Power enters our hobbing machine's gearbox by belt: 37 N m at 1,029 rpm, from a 4 kW motor. Please design the shaft that brings it from the pulley outside to a pinion inside.

All positions are from the inner face of the left bearing, with plus to the right:
- pulley: -70 to -30 mm, bore 25, keyway 8 wide; it must come off for service
- lip seal for a 30 mm shaft: -25 to -18 mm
- bearings 6206 (30 x 62 x 16): -16 to 0 and 180 to 196 mm
- pinion: 152 to 180 mm, bore 35, keyway 10 wide

The belt pulls sideways with about 1.2 kN. Between the left bearing and the pinion, neighbouring gears sweep to within 39 mm of the axis; outside, a guard stands at -148 mm. It is oily inside and dusty at the belt. We need 120 a year.

Everything threads onto this shaft from its two ends, so the diameters fall away from a 40 mm body in the middle. The body's ends are the shoulders for the left bearing and the pinion. The right bearing then traps the pinion, and nothing else has to hold it. At 20 mm radius the body stays 19 mm clear of the sweeping gears.

One ground 30 mm journal, from -30 to 0 mm, serves seal and bearing. Its outer shoulder stops the pulley. Left square, that shoulder's edge would cut the seal's lip as it slides on. It is rounded to 1 mm, which leaves the pulley a shoulder 1.5 mm high. The 25 mm seat ends 1 mm inside the pulley, so that a nut on the M16 end clamps the pulley and not the shaft. The nut needs a broad washer, 6 mm thick, under it: at 24 mm across flats it would hardly touch the pulley round a 25 mm bore.

Bending peaks at the left bearing, 42 mm from the belt's middle: 1,200 x 42 / 2,650 = 19 MPa. The key seats are 25 and 20 mm long. Their keys stand 3 mm into the hubs, where the straight flanks bear the most: 58 and 70 MPa.

The shaft is 288 mm long, turned from 42CrMo4 and key-seated, with its fits ground.

CAD program (OpenSCAD, mm):

```openscad
// Input shaft, upright on its pulley end at z = 0. The inner face of the left bearing, the brief's zero, is at z = 92, and the brief's plus is up.

$fn = 96;

PRESS = 0.03;
K6 = 0.012;
SLIP = 0.02;
LIP_R = 1; // rounds the edge that the seal's lip slides over
COLUMN_BASE = [370, 350, 40];
COLUMN_LEFT = COLUMN_BASE[0] - COLUMN_BASE[2];
PULLEY_X = [80, 120];
GEARBOX_X = [125, COLUMN_LEFT];
GEARBOX_SEAT = GEARBOX_X[0] + 25;
INPUT_GEAR_X = 302;

// start, rows [end, diameter] and keys [diameter, middle, length, width, depth] are measured along the shaft, on a scale where the brief's zero is at 150.
start = PULLEY_X[0] - 22;
rows = [
    [PULLEY_X[0] + 1, 16],
    [PULLEY_X[1], 25 - SLIP],
    [GEARBOX_SEAT, 30 + K6],
    [INPUT_GEAR_X, 40],
    [COLUMN_LEFT, 35 + PRESS],
    [COLUMN_LEFT + 16, 30 + K6]
];
keys = [
    [25, 101, 25, 8, 4],
    [35, INPUT_GEAR_X + 13, 20, 10, 5]
];

// The profile of a stepped shaft; each row is [where the step ends, its diameter]. edge chamfers both ends.
module steps(start, rows, edge) {
    last = len(rows) - 1;
    end = rows[last][0];
    polygon([
        [0, start],
        [rows[0][1] / 2 - edge, start],
        for (i = [0:last], top = [false, true])
            [rows[i][1] / 2,
             top ? rows[i][0] - (i == last ? edge : 0)
                 : (i == 0 ? start + edge : rows[i - 1][0])],
        [rows[last][1] / 2 - edge, end],
        [0, end]
    ]);
}

// What rounding to r takes off the lower edge, at height z, of a step of diameter d.
module rounding(d, z, r) {
    difference() {
        translate([d / 2 - r, z - 1])
            square(r + 1);
        translate([d / 2 - r, z + r])
            circle(r = r);
    }
}

module key_face(width, length) {
    hull()
        for (side = [-1, 1])
            translate([0, side * (length - width) / 2])
                circle(d = width);
}

module key_seat(d, middle, length, width, depth) {
    translate([d / 2 - depth, 0, middle])
        rotate([90, 0, 90])
            linear_extrude(depth + 1)
                key_face(width, length);
}

translate([0, 0, -start])
    difference() {
        rotate_extrude()
            difference() {
                steps(start, rows, edge = 1);
                rounding(rows[2][1], rows[1][0], LIP_R);
            }
        for (k = keys)
            key_seat(k[0], k[1], k[2], k[3], k[4]);
    }
```
